A palletizing robot's wrist is kept level by a link that runs beside the forearm, between two parallel 40 mm pins 1,440 mm apart, and 300 such links are needed a year. Each pin carries two opposed taper roller bearings, 40 x 68 x 19 mm, reaching 22 mm either side of the link's mid-plane; the pin comes from a lug whose face is 34 mm from that plane, on the left at the elbow and on the right at the wrist, with a 50 x 68 x 8 mm lip seal on the lug's side and a cap on six M6 screws, 85 mm circle, on the other. It pulls about 3.5 kN in work, must stand 65 kN of compression when the forearm, with an empty gripper, is driven into its stop, works in dust, and its weight is carried by the arm.

Compression over 1,440 mm makes this a strut, so buckling sizes it. I draw it straight, 74 mm deep and 40 thick, with a long pocket in each side that leaves a 12 mm web between 15 mm flanges. About its weak axis that gives 166,000 mm⁴, and with pinned ends it buckles at π² x 170,000 x 166,000 / 1,440² = 134 kN, twice the load. Plain compression is only 65,000 / 1,730 = 38 MPa. The pockets save about 9 kg that the arm would otherwise lift.

Ductile iron, sand cast flat with the parting in the mid-plane, needs no core and forms eyes and pockets in one piece. Both eyes are bored in each set-up to hold their distance. They are 64 mm wide, which leaves 2 mm to each lug. The cap's threads are on opposite sides at the two ends, because the lugs are too. A drilled way brings grease between each pair of bearings.

The model, in build123d:

```python
"""Upper link."""

from collections import defaultdict, namedtuple
from math import asin, cos, degrees, radians, sin, tan
from build123d import *

FOREARM = 1440
DRAFT, STOCK, LEAD_IN = 1.5, 3, 0.6
TIGHT = 0.02
SEAL_LEAD = (1, 3)
LINK_EYE_R, LINK_T, LINK_WEB = 52, 40, 12
EYE_HALF = 32
EYE_SHOULDER = 3
Taper = namedtuple("Taper", "bore outside wide cup rollers angle lean")
SMALL_TAPER = Taper(40, 68, 19, 14.5, 22, 13.9, 12.4)
PITCHES = {3: 0.5, 4: 0.7, 5: 0.8, 6: 1, 8: 1.25, 10: 1.5, 12: 1.75, 16: 2, 20: 2.5}
UP = (0, 0, 1)
LEFT = (0, 1, 0)
RIGHT = (0, -1, 0)
AHEAD = (1, 0, 0)
BACK = (-1, 0, 0)
CUT = Mode.SUBTRACT
HERE = Location()
MIDDLE = (0, 0)
Eye = namedtuple("Eye", "x y r")
Holes = namedtuple("Holes", "at spots d deep tap thread sink sink_d reamed countersink under", defaults=[0] * 7)  # at: the face, its Z pointing out of the metal
Seat = namedtuple("Seat", "at d high open fit")  # a round cut; at: its floor; open: the hole that is there already
Flat = namedtuple("Flat", "at long wide high r", defaults=[0])  # a faced pad or, with the radius of its corners, a pocket
Groove = namedtuple("Groove", "at r start end high wide")  # milled along an arc about at, its floor; r: its inner wall


def facing(point, way, x=None):
    return Plane(origin=point, x_dir=x or (LEFT if way in (AHEAD, BACK) else AHEAD), z_dir=way).location


def at_y(centre, y, way=LEFT):
    return facing((centre[0], y, centre[1]), way)


def polar(r, angle, centre=MIDDLE):
    return centre[0] + r * cos(radians(angle)), centre[1] + r * sin(radians(angle))


def ring(pcd, count, start=0):
    return [polar(pcd / 2, start + 360 * k / count) for k in range(count)]


def oblong(x0, y0, x1, y1, r=0):
    return [(x0, y0, r), (x1, y0, r), (x1, y1, r), (x0, y1, r)]


def centred(long, wide, r=0):
    return oblong(-long / 2, -wide / 2, long / 2, wide / 2, r)


def tapped(at, spots, m, thread, through=False, fine=0):
    pitch = fine or PITCHES[m]
    return Holes(at, spots, m - pitch, thread + (0 if through else 3 * pitch), m, thread)


def seat_y(centre, floor, top, d, open=0, fit=None):
    """fit: "bore" is finished and has a lead-in, and so is a milled "pilot"; a "seal" has the long lead-in for an O-ring; a "datum" has none; "line" is also bored in one pass with its fellow in the other wall, if the bar reaches it."""
    return Seat(at_y(centre, floor, LEFT if top > floor else RIGHT), d, abs(top - floor), open, fit)


def corners(nodes):
    """An anticlockwise path round Eyes and through corners (x, y, radius): where each bend starts and ends, its way in, and its signed radius."""
    centres, radii = [Vector(n[0], n[1]) for n in nodes], [n.r if isinstance(n, Eye) else 0 for n in nodes]
    ways = []
    for k in range(len(nodes)):
        span = centres[(k + 1) % len(nodes)] - centres[k]
        ways.append(span.normalized().rotate(Axis.Z, degrees(asin((radii[k] - radii[(k + 1) % len(nodes)]) / span.length))))
    bends = []
    for k, (node, centre) in enumerate(zip(nodes, centres)):
        into, out, r = ways[k - 1], ways[k], node[2] if len(node) > 2 else 0
        if isinstance(node, Eye):
            bends.append((centre + Vector(into.Y, -into.X) * r, centre + Vector(out.Y, -out.X) * r, into, r))
        else:
            back = r * tan(radians(into.get_angle(out)) / 2)
            bends.append((centre - into * back, centre + out * back, into, r if into.cross(out).Z > 0 else -r))
    return bends


def outline(nodes, at=HERE):
    bends = corners(nodes)
    with BuildSketch(Plane(at)) as sketch:
        with BuildLine():
            for k, (start, end, way, r) in enumerate(bends):
                Line(bends[k - 1][1], start)
                if r:
                    TangentArc(start, end, tangent=way)
        make_face()
    return sketch.sketch


def drafted(nodes, high, edge=0, at=HERE):
    """An outline drawn up with the foundry's draft, its top edge rounded."""
    with BuildPart() as body:
        extrude(outline(nodes), high, dir=UP, taper=DRAFT)
        if edge:
            fillet(body.faces().sort_by(Axis.Z)[-1].edges(), edge)
    return at * body.part


def slab(nodes, y0, y1, edge=0):
    """A side outline (x, z) drawn from y0 to y1."""
    if y1 > y0:
        nodes = [Eye(n.x, -n.y, n.r) if isinstance(n, Eye) else (n[0], -n[1], *n[2:]) for n in reversed(nodes)]
    return drafted(nodes, abs(y1 - y0), edge, at_y(MIDDLE, y0, LEFT if y1 > y0 else RIGHT))


def half_section(profile, at=HERE):
    """The sketch (r, z) of something round about the Z of at."""
    return outline(profile, at * Plane.XZ.location)


def spin(profile, at=HERE, mode=Mode.ADD):
    revolve(half_section(profile, at), Axis(at), mode=mode)


def prism(nodes, high, at=HERE, mode=Mode.ADD):
    extrude(outline(nodes, at), high, dir=Plane(at).z_dir, mode=mode)


def blend(body, r, where):
    """Rounds a casting's sharp inside corners, those whose middles where() accepts."""
    beside, chosen = defaultdict(list), []
    for face in body.faces():
        for edge in face.edges():
            beside[edge].append(face)
    for edge, faces in beside.items():
        if len(faces) == 2 and where(edge @ 0.5):
            a, b = (face.normal_at(edge @ 0.5) for face in faces)
            if a.get_angle(b) > 20 and body.part.is_inside(edge @ 0.5 + (a - b).normalized() * 0.2):
                chosen.append(edge)
    fillet(chosen, r)


def turned(profile):
    with BuildPart() as piece:
        spin(profile)
    return piece.part


def drill(*tables):
    holes = []
    for h in tables:
        profile = [(0, -h.deep), (h.d / 2, -h.deep)]
        d, deep = (h.tap, h.thread) if h.tap else (round(h.d) - h.under, h.reamed)
        if h.deep > deep > 0:
            profile = [(0, -h.deep - 0.3 * h.d), (h.d / 2, -h.deep), (h.d / 2, -deep), (d / 2, -deep)]
        elif deep:
            profile = [(0, -deep), (d / 2, -deep)]
        elif h.sink:
            profile += [(h.d / 2, -h.sink), (h.sink_d / 2, -h.sink)]
        elif h.countersink:
            profile += [(h.d / 2, (h.d - h.countersink) / 2)]
        hole = turned(profile + [(h.countersink / 2 or profile[-1][0], 0), (0, 0)])
        holes += [h.at * Pos(*spot) * hole for spot in h.spots]
    add(holes, mode=CUT)


def machine(cuts):
    """Faces and bores a casting."""
    chips = []
    for c in cuts:
        with BuildPart(mode=Mode.PRIVATE) as chip:
            if isinstance(c, Flat):
                prism(centred(c.long, c.wide, c.r), c.high + 1)
            elif isinstance(c, Groove):
                with BuildSketch():
                    SlotArc(Edge.make_circle(c.r + c.wide / 2, start_angle=c.start, end_angle=c.end), c.wide)
                extrude(amount=c.high + 1, dir=UP)
            else:
                r, inside = c.d / 2, max(0, c.open / 2 - 60)
                wide, long = SEAL_LEAD if c.fit == "seal" else (LEAD_IN, LEAD_IN)
                mouth = [(r, c.high - long), (r + wide, c.high)] if c.fit not in (None, "datum") else [(r, c.high + 1)]
                spin([(inside, 0), (r, 0), *mouth, (inside, mouth[-1][1])])
        chips.append(c.at * chip.part)
    add(chips, mode=CUT)


SMALL_CAP_SPOTS = ring(85, 6)
SIDES = ((1, LEFT), (-1, RIGHT))
WRIST = (FOREARM, 0)


def eye_cuts(centre):
    return [cut for s in (-1, 1) for cut in (seat_y(centre, s * EYE_HALF, s * (EYE_HALF + STOCK), 2 * LINK_EYE_R + 4, 58),
                                             seat_y(centre, s * EYE_SHOULDER, s * EYE_HALF, SMALL_TAPER.outside - TIGHT, 58, "bore"))]


def grease_way(centre, angle):
    """From the rim of an eye to the gap between its two bearings."""
    return tapped(Pos(centre[0], 0, centre[1]) * Rot(0, 90 - angle, 0) * Pos(0, 0, LINK_EYE_R), [MIDDLE], 6, 8)._replace(deep=LINK_EYE_R - 28)


UPPER_LINK_CUTS = eye_cuts(MIDDLE) + eye_cuts(WRIST)
UPPER_LINK_HOLES = [tapped(at_y(MIDDLE, -EYE_HALF, RIGHT), SMALL_CAP_SPOTS, 6, 14), tapped(at_y(WRIST, EYE_HALF), SMALL_CAP_SPOTS, 6, 14), grease_way(MIDDLE, 135), grease_way(WRIST, 45)]


def link_body(far, side_view, panels, thick=LINK_T):
    with BuildPart() as body:
        for s, way in SIDES:
            add(slab(side_view, 0, s * thick / 2, 5))
            for panel in panels:
                add(slab(panel, s * thick / 2, s * LINK_WEB / 2, 8), mode=CUT)
        r, high = LINK_EYE_R, EYE_HALF + STOCK
        for centre in {MIDDLE, far}:
            spin([(0, -high), (r - 1, -high), (r, 0), (r - 1, high), (0, high)], at_y(centre, 0))
            spin([(0, -high), (31, -high), (30, 0), (31, high), (0, high)], at_y(centre, 0), CUT)
        blend(body, 6, lambda p: abs(p.Y) > thick / 2 - 6)
    return body.part


def upper_link_body():
    side_view = [Eye(0, 0, 50), (140, -37, 600), (FOREARM - 140, -37, 600), Eye(*WRIST, 50), (FOREARM - 140, 37, 600), (140, 37, 600)]
    return link_body(WRIST, side_view, [[Eye(190, 0, 22), Eye(FOREARM - 190, 0, 22)]])


with BuildPart() as link:
    add(upper_link_body())
    machine(UPPER_LINK_CUTS)
    drill(*UPPER_LINK_HOLES)

result = link.part
```
